One sheet of the stator of a ten-pole servo motor.
- Stack: 238 long, twelve teeth, one coil on each. 714,000 sheets a year.
- Rotor: 113 across, running gap 0.75. Its field at the bore is about 0.9 T.
- Housing: aluminium bore of 175, put on hot, which must stay tight at 95 °C and carry 280 N·m.
- Winding: each slot takes 132 wires of 1.12 mm, laid by a needle 3.2 across that comes in from the bore and needs 0.4 free on each side. About 35% copper is what a needle can fill.
- Clocking key: 10 wide, 3 high, outer face at radius 87.3, at 315°.
- The field alternates at up to 167 Hz at rated speed.

At 167 Hz thin sheet keeps the iron losses down, and M400-50A at 0.5 is an ordinary grade. 714,000 sheets a year pay for a progressive die.

The bore is 114.5. A tooth collects the field of a 30 mm pitch, so at 17 wide it runs at 0.9 x 30 / 17 = 1.6 T. Half of that flux goes each way through the 9.1 mm yoke, at about 1.5 T. The slot between is 19 deep and 14.3 to 24.5 wide, some 370 mm², and 130 mm² of copper fills 35% of it. The mouth is 4: needle plus play.

The outside is 175.25. Aluminium grows away from steel by about 0.15 at 95 °C, so the fit stays tight. The key's notch, 10.1 wide, lies behind a tooth, where the flux parts to both sides and the yoke can best spare the iron.

The part in build123d (millimetres):

```python
"""Stator lamination."""

import math
from build123d import *

PIN_ANGLE = 315
STATOR_D, STATOR_BORE = 175, 114.5
STATOR_SHRINK = 0.25  # the housing goes on at 150 C, and stays tight when the motor is hot
SHEET = 0.5
BAR_W = 10
BAR_T = 3
BAR_R = 0.5
BAR_AT = 84.3
BAR_PLAY = 0.1
TEETH, TOOTH_W = 12, 17
HALF_PITCH = 180 / TEETH  # from a slot to its tooth, degrees
SLOT_TIP, SLOT_BACK, SLOT_CORNER = 59.5, 78.5, 1.2
NEEDLE_D, NEEDLE_PLAY = 3.2, 0.4  # the winder's needle, and its room on each side
SLOT_MOUTH = NEEDLE_D + 2 * NEEDLE_PLAY  # a lane of this width stays free between the coils, down to the slot's back


def slope(angle, length):
    return length * math.tan(math.radians(angle))


def slot_width(radius, inset=0.0):
    """Half the width of a slot at that distance along its middle, less an inset from the teeth."""
    return slope(HALF_PITCH, radius) - (TOOTH_W / 2 + inset) / math.cos(math.radians(HALF_PITCH))


def slot_outline(inset, start):
    back = SLOT_BACK - inset
    with BuildSketch() as slot:
        Polygon((start, -slot_width(start, inset)), (back, -slot_width(back, inset)), (back, slot_width(back, inset)), (start, slot_width(start, inset)), align=None)
        fillet(slot.vertices().group_by(Axis.X)[-1], SLOT_CORNER - inset)
    return slot.sketch


def key_notch():
    with BuildSketch() as notch:
        with PolarLocations(BAR_AT + BAR_T, 1, PIN_ANGLE):
            RectangleRounded(2 * BAR_T, BAR_W + BAR_PLAY, BAR_R)
    return notch.sketch


with BuildPart() as sheet:
    with BuildSketch():
        Circle((STATOR_D + STATOR_SHRINK) / 2)
        Circle(STATOR_BORE / 2, mode=Mode.SUBTRACT)
        with PolarLocations(0, TEETH):
            add(slot_outline(0, SLOT_TIP), mode=Mode.SUBTRACT)
        with PolarLocations(SLOT_TIP, TEETH):
            Rectangle(8, SLOT_MOUTH, mode=Mode.SUBTRACT)
        add(key_notch(), mode=Mode.SUBTRACT)
    extrude(amount=SHEET)

result = sheet.part
```
